A driverless pallet vehicle presses each drive wheel to the floor with a swinging arm. This part joins the arm to its pivot bearings. Distances run along the pivot axis from the inner bracket cheek.

- Cheek faces at 0 and 127 mm; an 18 mm pin passes through both.
- Arm: 15 mm steel plate from 38.5 to 53.5 mm, with a 34 mm hole on the axis.
- Two flanged bronze bushes, 24 mm outside with 15 mm shanks, enter from the two ends. Their 3 mm flanges run against the cheeks with 0.5 mm play each.
- The tyre touches the floor 255 mm from the axis. It can skid sideways with 1500 N.
- The axis is 49 mm above the floor, and 25 mm must stay clear.
- Dusty floors; 200 a year.

The sideways skid decides the length. It turns the arm with 1500 x 255 N mm, and the longer the boss, the less each bush carries. I use all the room: 127 less two flanges and the play leaves 120 mm. The bushes' middles are then 105 mm apart and take 3.6 kN each.

S235 welds well to the arm, and the shape is round, so it is turned. A 38 mm shoulder, 35 mm long, stops against the arm's inner face and sets the position without a jig. The rest is 33.9 mm and slips through the 34 mm hole. Its wall is about 5 mm. At the arm's outer face, 3.6 kN at 62.5 mm gives about 80 MPa.

The 24 mm bore is reamed after welding, because the heat pulls it out of round. Small chamfers at both ends lead the bushes in.

The model, in CadQuery:

```python
"""Pivot boss.

z runs along the pivot axis from the boss's inner end, which lies 3.5 mm from the inner cheek.
ARM_Y and BOSS_Y are measured from the middle of the vehicle.
"""

import cadquery as cq

ARM_Y = 365
BOSS_Y = 330
BOSS_L = 120
BOSS_D = 34
BUSH_D = 24


def turned(*points):
    """A round piece, from the (diameter, z) corners of half its section."""
    return (
        cq.Workplane("XZ")
        .polyline([(d / 2, z) for d, z in points])
        .close()
        .revolve(360, (0, 0), (0, 1))
    )


step, seat = ARM_Y - BOSS_Y, BOSS_D - 0.1
result = turned(
    (BUSH_D + 1, 0),
    (BOSS_D + 2, 0),
    (BOSS_D + 4, 1),
    (BOSS_D + 4, step),
    (seat, step),
    (seat, BOSS_L - 1),
    (seat - 2, BOSS_L),
    (BUSH_D + 1, BOSS_L),
    (BUSH_D, BOSS_L - 0.5),
    (BUSH_D, 0.5),
)
```
